This panel closes the left half of a cart's front end below the frame, and an obstacle sensor looks out through it. One per cart, 40 a year.

Zero is the cart's centreline and the panel's lower edge, 50 mm above the floor.
- The frame beam starts at 390 mm. The right-hand panel begins 0.5 mm past the centreline.
- Vertical hangers offer flat faces at 0 to 25, 515 to 555 and 1,038 to 1,078 mm. They are tapped to suit the panel. A corner cover shares the last screws, at 1,058 mm.
- The sensor is 60 mm across and 56 mm tall. It stands at 149 mm height, 320 mm from the centreline, with its axis 31 mm behind the panel. It should see 45 degrees to each side.
- Its bracket is 2 mm sheet, 68 mm wide. The shelf passes in through the window from outside, and a lip turned down over the sill lies on the panel's outer face, held by two M4 screws, 44 mm apart at 135 mm height.
- One person must be able to take it off. Expect scuffs and dust.

Nothing loads this panel except knocks, and it has to come off easily. Flat 2 mm DC01 sheet, laser cut and powder coated, weighs about 6.5 kg at 1,077.5 x 388. With no folds it stores flat, and a damaged one is cheap to replace.

The top edge stands at 388, 2 below the beam. A panel of 390 would fill the whole height and leave no gap for paint or for the welded frame's tolerance, so it could jam.

Six 6.6 mm holes for M6 lie in two rows, 28 and 374 up, at 11, 535 and 1,058 from the centreline. The first column sits close to the seam because both panels share one hanger there.

The sensor window is 80 x 48 with 5 mm corners. From the sensor's axis, 33 behind the outer face, its half width of 40 opens a view of about 50 degrees to each side. Its sill is at 145, 4 below the sensor's foot, which leaves room for the bracket's 2 mm shelf and the bend into its lip. That leaves almost 8 mm of sheet above the two 4.5 mm bracket holes.

CAD program (CadQuery, mm):

```python
"""Front sensor skirt."""

import cadquery as cq

CLEAR = {3: 3.4, 4: 4.5, 5: 5.5, 6: 6.6, 8: 9, 10: 11, 12: 13.5, 16: 17.5, 20: 22}  # ISO 273 medium
SKIRT_H = 390  # from the lower edge up to the frame beam
PANEL_H = SKIRT_H - 2  # the gap takes paint and the welded frame's tolerance
SIDE_X = 1040
FLANGE_W = 80
SHEET_T = 2
SEAM = 1
HANGER_W = 40
HANGER_X = SIDE_X + FLANGE_W / 2 - SHEET_T
SCREW_ROWS = (28, SKIRT_H - 16)  # above the skirt's lower edge
SEAM_SCREW, MID_SCREW, CORNER_SCREW = 11, 535, HANGER_W / 2
FRONT_SCREWS = (SEAM_SCREW, MID_SCREW, HANGER_X - CORNER_SCREW)
SENSOR_X, SENSOR_WINDOW, SENSOR_SILL = -320, (80, 48), 145
SENSOR_BRACKET = dict(shelf=149, pitch=44, drop=14, screw=4)
x0 = -SEAM / 2
x1 = -HANGER_X
screws = [-x for x in FRONT_SCREWS]

window = (
    cq.Workplane("XY")
    .moveTo(SENSOR_X, SENSOR_SILL + SENSOR_WINDOW[1] / 2)
    .rect(*SENSOR_WINDOW)
    .extrude(SHEET_T)
    .edges("|Z")
    .fillet(5)
)

sizes = SENSOR_BRACKET
panel = (
    cq.Workplane("XY")
    .moveTo((x0 + x1) / 2, PANEL_H / 2)
    .rect(abs(x1 - x0), PANEL_H)
    .extrude(SHEET_T)
    .edges("|Z")
    .fillet(1.5)
    .pushPoints([(x, z) for x in screws for z in SCREW_ROWS])
    .circle(CLEAR[6] / 2)
    .cutBlind(SHEET_T)
    .pushPoints([(SENSOR_X + side * sizes["pitch"] / 2, sizes["shelf"] - sizes["drop"]) for side in (-1, 1)])
    .circle(CLEAR[sizes["screw"]] / 2)
    .cutBlind(SHEET_T)
    .cut(window)
)

result = panel
```
